A crusher cylinder's tube, 210 mm inside and 254 mm outside, needs a bottom. The groove for their weld is cut in the tube's end, 20 mm deep from outside, and leaves a lip of 2 mm at the bore.

Datum: the tube's end face. Inside, the bottom's top face is the piston's stop and must lie 25 mm up in the tube. Oil comes out of the rod's end there and has to spread under the piston when it sits on the stop. Outside, a lug of 450 HB wear steel, 55 mm thick and 200 mm wide, is welded centrally across the bottom and leads the force to a pin, whose axis is 129 mm from the datum. The pressure of 38 MPa presses on the whole bore, 1,316 kN, while only the lug holds against it. Rubble can strike the outside. Allow for 120 a year.

The lug supports only a 55 mm strip, so the bottom bends over its edges. The oil beyond one edge pushes with about 441 kN at a lever of 32 mm, which is 14 kN m. A 28 mm plate alone would see some 540 MPa over the lug's 200 mm width. So I use the 25 mm up to the piston's stop as well and make the spigot solid. With the recess taken off, 50 mm of steel stands over the lug and the stress falls to about 170 MPa.

It is turned from S355, which welds well to the tube. The lug's thick wear steel hardens beside a weld, so lug and bottom must be preheated to some 150 °C before they are joined, or the seam may crack. The spigot is 209.8 mm and centres the tube for welding. The rim is 260 mm in diameter and 28 mm thick, with 4 mm chamfers. A recess 170 mm wide and 3 mm deep in the top face lets oil under a seated piston. The ring left around it takes the piston's stop.

The model, in OpenSCAD:

```openscad
// Barrel base. z = 0 lies on the piston's stop, 25 mm above the tube's end face; the lug's side is down.

$fn = 360;

LEAD_IN = 1;
RUNNING = 0.1;
BORE = 210;
BASE_SPIGOT = 25;
BASE_D = 260;
BASE_T = 28;
BASE_CHAMFER = 4;

spigot = BORE - 2 * RUNNING;
foot = -BASE_SPIGOT - BASE_T;

// A turned piece about z, its half section through points [diameter, z].
module turned(steps) {
    rotate_extrude()
        polygon([for (s = steps) [s[0] / 2, s[1]]]);
}

turned([
    [0, foot],
    [BASE_D - 2 * BASE_CHAMFER, foot],
    [BASE_D, foot + BASE_CHAMFER],
    [BASE_D, -BASE_SPIGOT - BASE_CHAMFER],
    [BASE_D - 2 * BASE_CHAMFER, -BASE_SPIGOT],
    [spigot, -BASE_SPIGOT],
    [spigot, -LEAD_IN],
    [spigot - 2 * LEAD_IN, 0],
    [BORE - 40, 0],  // the recess lets oil under the piston
    [BORE - 40, -3],
    [0, -3]
]);
```
